This hub carries torque from a gear to the moving link of an exoskeleton's leg joint: 52 N m lasting, 107 N m peak. We also want to measure that torque, with a ring-foil strain gauge of 34 to 43 mm diameter, kept clear of the gear's grease.

Heights are from the link's face, along the joint axis.
- Link: recess 68 mm wide, 1 mm deep; eight M4 screws on a 52 mm circle; a 3 mm dowel 27 mm out, midway between two screws.
- Lip seal: runs on 68 mm, below the bearing.
- Crossed roller bearing: bore 60 mm, from 4 to 17 mm, held by a 60 × 2 circlip.
- Gear cup: 32 mm boss seated at 13 mm, eight M5 screws on 24 mm; a 16 mm centring spigot reaches down to 10.5 mm. The cup is 50.4 mm across.
- Encoder ring: bore 58 mm, from 21 to 25 mm.

Quantity: 240 a year.

Torque comes in at a 24 mm circle and leaves at 52 mm, so everything between can be a spring for the gauge. I leave a flat web there, 1.2 mm thick, between radii of 16.5 and 22 mm. At 107 N m its inner edge sees 107,000 / (2π × 16.5² × 1.2) = 52 MPa. That is up to 0.1% strain along the gauge's grids: a clear signal, far below yield.

The web is unbroken and the M5 holes are blind. Grease stays on the gear's side and the foil sits dry on the link's side. The bearing surrounds the web and keeps side loads out of it.

I turn the hub from 7075-T6. The 60 mm bearing seat and the 16 mm gear seat are cut in one chucking, because the gear must run true to the bearing. The upper bore is 53 mm, which clears the cup by 1.3 mm all round and leaves a 2 mm wall under the circlip groove.

CAD program (CadQuery, mm):

```python
"""Output hub."""

import math
import cadquery as cq

FIT = 0.04
SEAT = 0.02
BOND = 0.05
PITCH = {2: 0.4, 2.5: 0.45, 3: 0.5, 4: 0.7, 5: 0.8, 6: 1, 8: 1.25}
DOWEL_D = 3
DOWEL_SET = 4.5
REAM_LEAD = 0.6


def polar(r, angle):
    return r * math.cos(math.radians(angle)), r * math.sin(math.radians(angle))


def circle_of(pcd, count, first=0):
    return [polar(pcd / 2, first + 360 * k / count) for k in range(count)]


def bores(places, z, d, depth):
    """Cylinders from height z, upwards or (with a negative depth) downwards."""
    return cq.Workplane("XY", origin=(0, 0, z)).pushPoints(places).circle(d / 2).extrude(depth)


CRB_BORE = 60
CRB_W = 13
CRB_Z = 4
CRB_TOP = CRB_Z + CRB_W
FLEX_BOSS = 32
FLEX_BORE = 16
FLEX_PCD = 24
FLEX_Z = 13
HUB_D, HUB_Z, HUB_TOP, HUB_BORE, RING_Z, RING_SEAT = 68, -1, 25, 53, 21, 58
GAUGE_R, GAUGE_Z, GAUGE_WEB = (16.5, 22), 11.1, 1.2  # the web that twists with the joint's torque
CORE_Z, PILOT_Z = HUB_Z + 1, FLEX_Z - 3
LINK_DOWEL = [(-27, 0)]
LINK_SCREWS = circle_of(52, 8, 22.5)
FLEX_SCREWS = circle_of(FLEX_PCD, 8)

FLANGE_R = (HUB_D - FIT) / 2
CRB_R = (CRB_BORE - SEAT) / 2
RING_R = (RING_SEAT - BOND) / 2
HUB = [
    (0, CORE_Z),
    (GAUGE_R[0], CORE_Z),
    (GAUGE_R[0], GAUGE_Z),
    (GAUGE_R[1], GAUGE_Z),
    (GAUGE_R[1], HUB_Z),
    (FLANGE_R - 0.3, HUB_Z),
    (FLANGE_R, HUB_Z + 0.3),
    (FLANGE_R, CRB_Z - 0.3),
    (FLANGE_R - 0.3, CRB_Z),
    (CRB_R, CRB_Z),
    (CRB_R, CRB_TOP),
    (28.5, CRB_TOP),
    (28.5, CRB_TOP + 2.15),  # DIN 471 groove
    (CRB_R, CRB_TOP + 2.15),
    (CRB_R, RING_Z - 0.4),
    (CRB_R - 0.4, RING_Z),
    (RING_R, RING_Z),
    (RING_R, HUB_TOP - 0.4),
    (RING_R - 0.4, HUB_TOP),
    (HUB_BORE / 2 + 0.3, HUB_TOP),
    (HUB_BORE / 2, HUB_TOP - 0.3),
    (HUB_BORE / 2, GAUGE_Z + GAUGE_WEB),
    (FLEX_BOSS / 2, GAUGE_Z + GAUGE_WEB),
    (FLEX_BOSS / 2, FLEX_Z),
    (FLEX_BORE / 2 + 0.3, FLEX_Z),
    (FLEX_BORE / 2, FLEX_Z - 0.3),
    (FLEX_BORE / 2, PILOT_Z),
    (0, PILOT_Z),
]

hub = cq.Workplane("XZ").polyline(HUB).close().revolve(360, (0, 0, 0), (0, 1, 0))

# M4 link screws, from below
hub = hub.cut(bores(LINK_SCREWS, HUB_Z, 4, 8.5))
hub = hub.cut(bores(LINK_SCREWS, HUB_Z, 4 - PITCH[4], 8.5 + 2 * PITCH[4]))

# reamed dowel seat, from below
hub = hub.cut(bores(LINK_DOWEL, HUB_Z, DOWEL_D - SEAT, DOWEL_SET))
hub = hub.cut(bores(LINK_DOWEL, HUB_Z, DOWEL_D - 0.2, DOWEL_SET + REAM_LEAD))

# M5 flexspline screws, from above
hub = hub.cut(bores(FLEX_SCREWS, FLEX_Z, 5, -9))
hub = hub.cut(bores(FLEX_SCREWS, FLEX_Z, 5 - PITCH[5], -(9 + 2 * PITCH[5])))

result = hub
```
